This hub joins a pump's shaft to a flexible disc coupling and passes 460 N m at 2,165 rpm. Lengths count from the shaft's shoulder. The shaft has a 14-tooth 12/24 involute spline, 31.2 mm outside, and ends at 48 mm. A washer of 38 mm and its M8 screw hold the hub on. The pump's bolt heads reach 48.5 mm and come within 72 mm of the axis. The disc is 30 mm thick with a 60 mm bore, and has six 24 mm sleeves for M12 screws on a 110 mm circle. Three are screwed to the hub, and the other three need free room. A spherical bearing, 42 mm outside and 16 mm wide, must sit at the disc's middle. Two hubs are made a year.

Spline and tapped holes call for steel, here 42CrMo4. Over 48 mm of engagement the teeth see about 26 MPa.

The hub is 66 mm long, with a 150 × 14 mm flange at its end. The flange's back is at 52 mm, 3.5 mm clear of the pump's bolt heads. It has three M12 holes, and between them three 30 mm holes that leave the other sleeves and their screw heads at least 3 mm free all round.

The splined bore ends at 50 mm, 2 mm past the shaft, so the washer pulls on the hub and not on the shaft's end. A 40 mm bore beyond it takes the washer. A 54 mm nose reaches 23 mm into the disc and holds the bearing at its middle.

Bore, bearing seat and face are turned in one chucking so that they run true. The spline is broached afterwards.

The part in FreeCAD (millimetres):

```python
"""Pump hub."""

import math
import FreeCAD as App
import Part
from FreeCAD import Vector

Z = Vector(0, 0, 1)
LEAD_IN = 0.5
FLANGE_D, FLANGE_T, COUPLING_PCD, HEAD_HOLE = 150, 14, 110, 30
DISC_T = 30
BALL_SEAT, BALL_RINGS, NOSE_D = 42, (20, 16), 54  # ISO 12240-1 GE 25: outside, and the widths of inner and outer ring
NOSE_L = (DISC_T + BALL_RINGS[1]) / 2  # brings the ball to the middle of the disc
SPLINE_TEETH, SPLINE_MODULE, SPLINE_ANGLE = 14, 25.4 / 12, 30  # SAE C 14T 12/24, ANSI B92.1 involute, flat root, side fit
HUB_SPLINE = (27.6, 31.75, 3.38)
PUMP_HUB_D, PUMP_HUB_L, PUMP_HUB_SEAT, PUMP_HUB_BORE = 54, 66, 50, 40


def circle_of(diameter, count, start=0):
    turns = [math.radians(start + 360 * k / count) for k in range(count)]
    return [Vector(diameter / 2 * math.cos(a), diameter / 2 * math.sin(a), 0) for a in turns]


def half_section(points):
    """The outline (radius, z) of a round piece."""
    corners = [Vector(r, 0, z) for r, z in points]
    return Part.Face(Part.makePolygon(corners + corners[:1]))


def ring_section(outside, inside):
    """Joins the outer and the inner line (diameter, z) of a round piece, both given from bottom to top."""
    return half_section([(d / 2, z) for d, z in outside + inside[::-1]])


def eased(d, z0, z1, way, ends=(True, True), by=LEAD_IN):
    """A diameter from z0 to z1 with chamfered ends; way is -1 for a shaft and 1 for a bore."""
    bottom = [(d + 2 * way * by, z0), (d, z0 + by)] if ends[0] else [(d, z0)]
    top = [(d, z1 - by), (d + 2 * way * by, z1)] if ends[1] else [(d, z1)]
    return bottom + top


FOOT, HEAD, NEITHER = (True, False), (False, True), (False, False)


def ball_seat(d, start, face):
    """A bore that ends in the press seat of a centring bearing, in the nose on a coupling's face."""
    shoulder = face + NOSE_L - BALL_RINGS[1]
    return eased(d, start, shoulder, 1, NEITHER) + eased(BALL_SEAT - 0.02, shoulder, face + NOSE_L, 1, HEAD)


PUMP_HUB_LINES = (
    eased(PUMP_HUB_D, 0, PUMP_HUB_L - FLANGE_T - 3, -1, FOOT) + [(PUMP_HUB_D + 6, PUMP_HUB_L - FLANGE_T)] + eased(FLANGE_D, PUMP_HUB_L - FLANGE_T, PUMP_HUB_L, -1)
    + eased(NOSE_D, PUMP_HUB_L, PUMP_HUB_L + NOSE_L, -1, HEAD),
    eased(HUB_SPLINE[0], 0, PUMP_HUB_SEAT, 1, FOOT) + ball_seat(PUMP_HUB_BORE, PUMP_HUB_SEAT, PUMP_HUB_L))


def spline_flank(sizes, count):
    """Points up one involute flank, as (diameter, degrees from the middle of the tooth)."""
    (minor, major, width), pitch = sizes, SPLINE_TEETH * SPLINE_MODULE

    def involute(d):
        pressure = math.acos(pitch * math.cos(math.radians(SPLINE_ANGLE)) / d)
        return math.tan(pressure) - pressure

    return [(d, math.degrees(width / pitch + involute(pitch) - involute(d))) for d in (minor + (major - minor) * k / (count - 1) for k in range(count))]


def spline_section(sizes):
    """The section of the pump's shaft, or of the hub's bore."""
    flank, step = spline_flank(sizes, 3), 360 / SPLINE_TEETH
    arcs = []
    for k in range(SPLINE_TEETH):
        up, down, following = ([circle_of(d, 1, step * n + s * half)[0] for d, half in flank] for n, s in ((k, -1), (k, 1), (k + 1, -1)))
        arcs.append(Part.Arc(*up))
        arcs.append(Part.Arc(up[-1], circle_of(sizes[1], 1, step * k)[0], down[-1]))
        arcs.append(Part.Arc(*down[::-1]))
        arcs.append(Part.Arc(down[0], circle_of(sizes[0], 1, step * (k + 0.5))[0], following[0]))
    return Part.Face(Part.Wire([arc.toShape() for arc in arcs]))


def coupling_holes():
    """Three tapped holes for a flexible disc, and between them room for the sleeves and screw heads that belong to the other flange."""
    length = PUMP_HUB_L + NOSE_L
    tapped = [Part.makeCylinder(6, length, p) for p in circle_of(COUPLING_PCD, 3)]
    room = [Part.makeCylinder(HEAD_HOLE / 2, length, p) for p in circle_of(COUPLING_PCD, 3, 60)]
    return tapped + room


hub = ring_section(*PUMP_HUB_LINES).revolve(Vector(0, 0, 0), Z, 360)
hub = hub.cut(spline_section(HUB_SPLINE).extrude(Z * PUMP_HUB_SEAT))
hub = hub.cut(coupling_holes()).removeSplitter()

result = hub
Part.show(result)
```
